One side opening of our battery cart also holds the charging socket. Design its cover; 40 a year.

The opening is 135 wide and 160 high with 45 mm corners, in a 12 mm steel wall. From its centre, the wall has M5 threads at ±75 across and ±87.5 up and down. A contact edge runs along the wall, its top 103 below the centre.

The socket's round body is 51 across and sits 2 above the centre. Its flange lies on the outside and has four M4 threads at ±28 across and ±22 up and down from the socket's own centre; the screws come from behind. The plug is pushed in and pulled out by hand every day. Dust and coolant splashes are usual, and the cover must come off for service.

A flat sheet is enough: only the push and pull of a plug load it. The wall supports it all round against the push, and the four corner screws hold it against the pull. I use 2 mm DC01, laser-cut, tumbled to take off the sharp edges, and powder coated.

At 165 × 190 it laps the opening by 15 mm on every side. Its lower edge is 95 below the centre, 8 mm clear of the contact edge. The corners have a 6 mm radius.

Four 5.5 mm holes, 7.5 in from the edges, take the M5 screws, so the cover comes off from outside with the socket still on it.

The socket's hole is 52, half a millimetre clear all round its 51 mm body. Four 4.5 mm holes round it let the M4 screws pull the flange against the face. That flange spreads the plug's push over the sheet round the hole, and the four screw heads take its pull. Reckoned as a strip over the 175 mm between the corner screws, with 165 - 52 = 113 mm of sheet left beside the hole, a pull of 200 N gives 200 × 175 / 4 / (113 × 2² / 6) = 116 MPa. DC01 yields at 140 MPa or more, so no stiffener is needed.

CAD program (FreeCAD, mm):

```python
"""Socket hatch."""

import FreeCAD as App
import Part
from FreeCAD import Vector

HATCH_W = 165
HATCH_H = 190
COVER_T, COVER_R, COVER_INSET = 2, 6, 7.5
SOCKET_CUT, SOCKET_UP, SOCKET_SCREWS = 52, 2, (56, 44)
CLEARANCE = {3: 3.4, 4: 4.5, 5: 5.5, 6: 6.6, 8: 9, 10: 11, 12: 13.5, 16: 17.5}


def grid(width, height, x=0, y=0):
    return [(x + i * width / 2, y + j * height / 2) for j in (-1, 1) for i in (-1, 1)]


def cover_screws(width, height, x=0, y=0):
    return grid(width - 2 * COVER_INSET, height - 2 * COVER_INSET, x, y)


HATCH_SCREWS = cover_screws(HATCH_W, HATCH_H)


def holes(shape, points, diameter, depth):
    return shape.cut([Part.makeCylinder(diameter / 2, depth, Vector(x, y, 0)) for x, y in points])


def make_hatch(size=5):
    plate = Part.makeBox(HATCH_W, HATCH_H, COVER_T, Vector(-HATCH_W / 2, -HATCH_H / 2, 0))
    corners = [e for e in plate.Edges if abs(e.Length - COVER_T) < 1e-6]
    plate = plate.makeFillet(COVER_R, corners)
    return holes(plate, HATCH_SCREWS, CLEARANCE[size], COVER_T)


hatch = make_hatch()
hatch = holes(hatch, [(0, SOCKET_UP)], SOCKET_CUT, COVER_T)
hatch = holes(hatch, grid(*SOCKET_SCREWS, 0, SOCKET_UP), CLEARANCE[4], COVER_T)

result = hatch
Part.show(result)
```
